Protect a lithium pouch pack, 70 x 50 x 10.5 mm and 70 g, in the front flap of a wearable robot built 50 times a year. Taking the skin's flat inner face as datum, the pack lies between two foam pads, each 3 mm thick and to be squeezed to 2.25 mm, so it occupies 2.25 to 12.75 mm; four M2.5 threaded bosses, 7 mm across, end at 5.4 mm on a pattern of 83 x 24 mm about the pack's centre; three 1.3 mm wires leave the pack's upper long edge 9.5 mm to one side of the middle, the next wall inward is at 23.9 mm, but from 19.4 mm below the pack's centre downward the housings of two strap eyes reach out to 17.9 mm; the side walls are 47.9 mm from the centre, and the end wall is 28.5 mm below it. A knock on the robot throws the pack with about 6.5 N, on top of the pads' push, and the pouch may swell but must touch no hard edge.

A pouch has no case of its own, so this is a hard lid with a rim, printed in ASA on its floor. The floor's inner face lies at 15 mm, which squeezes the second pad to 2.25 mm; the pads then hold the pack over nearly its full faces and give way when it swells. The floor's back, at 16.6 mm, clears the strap eyes' housings by 1.3 mm, and the rim clears the end wall by 1.4 mm.

The rim leaves 0.5 mm round the pack and has a chamfered mouth, so it slips over without scraping the pouch. Floor and rim are 1.6 mm to save mass.

Four 8 mm columns carry the screws down to the bosses, outside the pack, so no screw can reach a cell. Their corners with the rim are blended at 3 mm. A notch 10 mm wide and 6.6 mm high, open at the rim's edge, lets the wires out without threading them.

The model, in FreeCAD:

```python
"""Battery tray. A hard lid over the pouch, which lies between two pads and touches no edge.
z counts inward from the skin's outer face, so the skin's inner face, the brief's datum, lies at z = 2."""

import FreeCAD as App
import Part
from FreeCAD import Vector

WALL, GAP = 2, 0.2
THIN = 1.6
FOAM = 3
BATTERY = (70, 50, 10.5)
BATTERY_PLAY = 0.5
CUSHION = 0.75 * FOAM  # each of the pack's two pads, as fitted; they take up its swelling
BATTERY_DEPTH = WALL + CUSHION
TRAY_FLOOR = BATTERY_DEPTH + BATTERY[2] + CUSHION
TRAY_BACK, TRAY_BLEND = TRAY_FLOOR + THIN, 3
TRAY_HOLES, TRAY_SEAT, TRAY_COLUMN, BATTERY_LEAD_X, BATTERY_LEAD_NOTCH = (83, 24), 7.4, 8, -9.5, (10, 6.6)
CLEARANCE = {1.6: 1.9, 2: 2.4, 2.5: 2.9}


def corners(pitch, z=0):
    return [Vector(a * pitch[0] / 2, b * pitch[1] / 2, z) for a in (-1, 1) for b in (-1, 1)]


def box(length, width, height, x=0, y=0, z=0):
    """A box centred on x and y that stands on z."""
    return Part.makeBox(length, width, height, Vector(x - length / 2, y - width / 2, z))


def slot(pitch, width, height, y, z):
    """A slot along x with round ends, pitch apart between their centres."""
    a, r = pitch / 2, width / 2
    p1, p2 = Vector(-a, y - r, z), Vector(a, y - r, z)
    p3, p4 = Vector(a, y + r, z), Vector(-a, y + r, z)
    wire = Part.Wire([
        Part.LineSegment(p1, p2).toShape(),
        Part.Arc(p2, Vector(a + r, y, z), p3).toShape(),
        Part.LineSegment(p3, p4).toShape(),
        Part.Arc(p4, Vector(-a - r, y, z), p1).toShape(),
    ])
    return Part.Face(wire).extrude(Vector(0, 0, height))


room = [size + 2 * BATTERY_PLAY for size in BATTERY[:2]]
height = TRAY_BACK - TRAY_SEAT

tray = box(room[0] + 2 * THIN, room[1] + 2 * THIN, height, z=TRAY_SEAT)
tray = tray.makeFillet(THIN, [e for e in tray.Edges if e.BoundBox.ZLength > height / 2])
tray = tray.multiFuse([slot(TRAY_HOLES[0], TRAY_COLUMN, height, side * TRAY_HOLES[1] / 2, TRAY_SEAT) for side in (-1, 1)])
tray = tray.removeSplitter()

# blends where the screw columns meet the walls
blends = [
    e for e in tray.Edges
    if e.BoundBox.ZLength > height / 2
    and abs(e.CenterOfMass.x) < TRAY_HOLES[0] / 2 - GAP
    and abs(e.CenterOfMass.y) < room[1] / 2 - GAP
]
tray = tray.makeFillet(TRAY_BLEND, blends)
tray = tray.makeChamfer(0.4, [e for e in tray.Edges if e.CenterOfMass.z > TRAY_BACK - 0.01])

# battery room, with a chamfer around its mouth
tray = tray.cut(box(room[0], room[1], TRAY_FLOOR))
mouth = [
    e for e in tray.Edges
    if e.CenterOfMass.z < TRAY_SEAT + 0.01
    and abs(e.CenterOfMass.x) < room[0] / 2 + 0.01
    and abs(e.CenterOfMass.y) < room[1] / 2 + 0.01
]
tray = tray.makeChamfer(0.6, mouth)

tray = tray.cut(box(BATTERY_LEAD_NOTCH[0], 3 * WALL, BATTERY_LEAD_NOTCH[1], BATTERY_LEAD_X, room[1] / 2, TRAY_SEAT))
for p in corners(TRAY_HOLES):
    tray = tray.cut(Part.makeCylinder(CLEARANCE[2.5] / 2, TRAY_BACK + 1, p))

result = tray
Part.show(result)
```
